- Needed: 400 a year, to close the cable junction box on a robot's turntable and hold the clamp of two conduits.
- Datum: a point on the box's lower edge; x to the right, y up, seen from outside.
- The box's flat rim has its outer corners at (-101, 13), (-88, 0), (52, 0), (123, 46), (123, 97), (64, 121), (-33, 122), (-62, 100) and (-101, 99). It is 14 mm wide, and open from (49, 121) to (110, 102), where the two conduits leave the box.
- M4 threads in the rim: (-94, 91), (-75, 7), (46, 7), (116, 78).
- The clamp sits behind, against the inside face, with M5 threads 7.5 mm deep at (38.8, 90.5) and (93.2, 67.5).
- The conduits tug at the clamp, with about the force of a hand, as the arm moves.
- Dry workshop; fitters remove it for cable work.

This is a flat lid with one extra duty, the clamp. The right clamp screw lies 25 mm from a rim screw, and 2 mm of S235 is stiff enough for hand-sized forces without a fold or rib.

Laser cutting suits an outline with nine corners at this volume, since it needs no tool. The edge follows the rim, so nothing stands out to catch a sleeve or a conduit. Its corners are rounded to 5 mm, with a larger 25 mm sweep at the inner corner on top.

Four 4.5 mm holes take the M4 screws and two of 5.5 mm the clamp's M5 screws, put in from outside. The clamp and conduits therefore come away with the cover. It is tumbled to break the edges, then powder coated.

CAD program (FreeCAD, mm):

```python
"""Junction cover, seen from outside. Every y is 195 more than in the brief, and the inside face lies on z = 0."""

import math
import FreeCAD as App
import Part
from FreeCAD import Vector


def polar(radius, angle):
    return radius * math.cos(math.radians(angle)), radius * math.sin(math.radians(angle))


def pair(u, v=0):
    return [(-u, v), (u, v)]


CLEAR = {3: 3.4, 4: 4.5, 5: 5.5, 6: 6.6, 8: 9, 10: 11, 12: 13.5, 14: 15.5}
SHEET = 2
JUNCTION = [(-101, 208), (-88, 195), (52, 195), (123, 241), (123, 292), (64, 316), (-33, 317), (-62, 295, 25), (-101, 294)]
CLAMP_SLOPE = 23
JUNCTION_CLAMP = Vector(66, 274, 0)
TURNTABLE_JUNCTION_TAPS = [(-94, 286), (-75, 202), (46, 202), (116, 273)]
CLAMP_SPOTS = pair(29.5)


def fillet_points(points, radius):
    """For each corner of a closed polygon, the start, middle and end of the arc that rounds it."""
    out = []
    for before, here, after in zip(points[-1:] + points[:-1], points, points[1:] + points[:1]):
        corner, r = Vector(here[0], here[1], 0), here[2] if len(here) > 2 else radius
        a = (Vector(before[0], before[1], 0) - corner).normalize()
        b = (Vector(after[0], after[1], 0) - corner).normalize()
        half = a.getAngle(b) / 2
        run = r / math.tan(half)
        out.append([corner + a * run, corner + (a + b).normalize() * (r / math.sin(half) - r), corner + b * run])
    return out


def outline(points, radius):
    """A face from the corners of a polygon; a third number rounds that corner."""
    bends, edges = fillet_points(points, radius), []
    for bend, following in zip(bends, bends[1:] + bends[:1]):
        edges.append(Part.Arc(*bend).toShape())
        edges.append(Part.LineSegment(bend[-1], following[0]).toShape())
    return Part.Face(Part.Wire(edges))


def plate(edge, thickness, holes, radius):
    """A flat blank with round holes, each set as (spots, diameter)."""
    blank = outline(edge, radius).extrude(Vector(0, 0, thickness))
    drills = [Part.makeCylinder(d / 2, thickness + 2, Vector(x, y, -1)) for spots, d in holes for x, y in spots]
    return blank.cut(drills)


JUNCTION_CLAMP_SPOTS = []
for u, v in CLAMP_SPOTS:
    x, y = polar(u, -CLAMP_SLOPE)
    JUNCTION_CLAMP_SPOTS.append((JUNCTION_CLAMP.x + x, JUNCTION_CLAMP.y + y))

result = plate(JUNCTION, SHEET, [(TURNTABLE_JUNCTION_TAPS, CLEAR[4]), (JUNCTION_CLAMP_SPOTS, CLEAR[5])], 5)
Part.show(result)
```
